- In an alternator's stator, a copper bar joins the inner ends of three phase windings. This part lies between that bar and the enamelled end turns.
- Datum: the shaft's axis, and the radius through the innermost winding tail.
- Three round tails, 3.2 mm across, stand 2.2 mm up from the end turns: at 48.8 mm radius and −11°, 45.4 mm and +11°, 42 mm and 0°.
- The end turns offer a flat band from 40.35 to 50.45 mm radius.
- The bar is a curved strip 9.6 mm wide on a 45.4 mm mean radius, 34° long and 1.2 mm thick. It is soldered to the tails in place, with solder that melts at 300 °C, then laced down and varnished.
- The winding may reach 165 °C; vibration is 10 g.
- Quantity: 30,000 a year.

Under 10 g of vibration the bar's stamped edges would chafe through the enamel, so a tough sheet has to keep them apart. It must also survive soldering at 300 °C and years near 165 °C. Aramid paper does not melt, takes up varnish and is cut flat on a cheap steel-rule die.

- **Thickness 0.5 mm.** With the 1.2 mm bar on top, 0.5 mm of each 2.2 mm tail still stands out for the solder.
- **Width 10 mm, arc 37°.** The pad shows 0.2 mm beyond the bar along both sides and about 1.2 mm at each end, yet stays on the band of end turns.
- **One hole and two open notches, 3.3 mm wide.** The outer and inner tails stand so near the edges that a closed hole would leave no paper beside it. Open notches avoid slivers that tear.
- **Rounded corners,** 1.5 mm at the ends.

CAD program (build123d, mm):

```python
"""Star pad."""

import math
from build123d import *

RIM_R = 59
END_TURN_TIERS = (48.8, 45.4, 42)  # mean radius of U, V and W
END_TURN_T = 3.3
STAR_TAILS = (-11, 11, 0)
STUB_D = 3.2
STAR_PAD = (10, 37, 0.5)


def polar(radius, angle):
    return radius * math.cos(math.radians(angle)), radius * math.sin(math.radians(angle))


def sharp_corners(face):
    """The vertices at which a face's outline has a kink."""
    edges = face.outer_wire().order_edges()
    return [face.vertices().sort_by_distance(b @ 0)[0] for a, b in zip(edges[-1:] + edges[:-1], edges) if (a % 1).get_angle(b % 0) > 1]


def star_plate(width, arc, thickness):
    """A piece of a ring about the shaft's axis, astride x, with a hole for the tail of V and a notch for each of the others."""
    middle, hole = END_TURN_TIERS[1], STUB_D + 0.1
    with BuildPart() as part:
        with BuildSketch() as plate:
            Circle(middle + width / 2)
            Circle(middle - width / 2, mode=Mode.SUBTRACT)
            Polygon((0, 0), polar(RIM_R, -arc / 2), polar(RIM_R, arc / 2), align=None, mode=Mode.INTERSECT)
            fillet(sharp_corners(plate.face()), 1.5)
            for radius, angle in zip(END_TURN_TIERS, STAR_TAILS):
                with Locations(Rot(0, 0, angle) * Pos(radius, 0)):
                    Circle(hole / 2, mode=Mode.SUBTRACT)
                    if radius != middle:
                        Rectangle(END_TURN_T, hole, align=(Align.MIN if radius > middle else Align.MAX, Align.CENTER), mode=Mode.SUBTRACT)
            fillet(sharp_corners(plate.face()), 0.6)
        extrude(amount=thickness)
    return part.part


result = star_plate(*STAR_PAD)
```
